An ash shelf of 1.5 mm sheet in front of a stove has a 459 x 78 mm window in its top, centred 67 mm out from the stove's front. This part closes the window from below and fastens the shelf to two 5 mm brackets, centred 269 mm left and right, on whose tops the shelf lies. Below those tops, each bracket has a slot 7.5 to 14 mm down that runs in under a horn, from 31 to 13 mm out, entered from above at 24 to 31 mm. It also has a notch open at the top, 14 mm deep, from 115 to 120.7 mm out. The brackets end 126 mm out. A 100 N load on the shelf's rim, 145 mm out, must not tip it, yet it must lift off by hand for emptying. 2,000 a year.

The part is a shallow channel of 1.5 mm DC01, 531 mm long, which leaves 1 mm to each bracket. It is 106 mm from front to back and 13 mm high. Its flat top is spot-welded under the shelf, lapping the window by about 11 mm front and rear, and shows as a field one sheet thickness deep.

Both flanges carry ears, 5 mm high, that reach 9.5 mm past the channel's ends and so pass right through the brackets. Tilted, the shelf's rear ears slide under the horns; laid flat, its front ears drop into the notches and stop it sliding out. A 100 N load at the rim acts 19 mm outside the brackets' ends, so the rear ears hold down 100 x 19 / 111 = 17 N between them.

The ears sit at the flanges' lower edge, 5 mm clear of the bend, so the blank is laser-cut and bent without reliefs.

The model, in CadQuery:

```python
"""Shelf inlay. A channel that lies between the brackets; the ears of its flanges clip into them"""

import cadquery as cq

PLATE = 5
SHEET = 1.5
BRACKET_X = 269
INLAY_YS = (-120, -14)
INLAY_H = 13
EAR_H = 5

front, rear = INLAY_YS
length = 2 * (BRACKET_X - PLATE / 2 - 1)
width = rear - front
bottom = cq.Workplane("XY", origin=(0, (front + rear) / 2, -INLAY_H))

# The channel, bent with an inside radius of one thickness
inside = (
    bottom.rect(length, width - 2 * SHEET)
    .extrude(INLAY_H - SHEET)
    .edges("|X and >Z")
    .fillet(SHEET)
)
inlay = (
    bottom.rect(length, width)
    .extrude(INLAY_H)
    .edges("|X and >Z")
    .fillet(2 * SHEET)
    .cut(inside)
)

# The ears, in line with the flanges
ears = (
    bottom.pushPoints([(0, -(width - SHEET) / 2), (0, (width - SHEET) / 2)])
    .rect(2 * (BRACKET_X + 6), SHEET)
    .extrude(EAR_H)
)

result = inlay.union(ears)
```
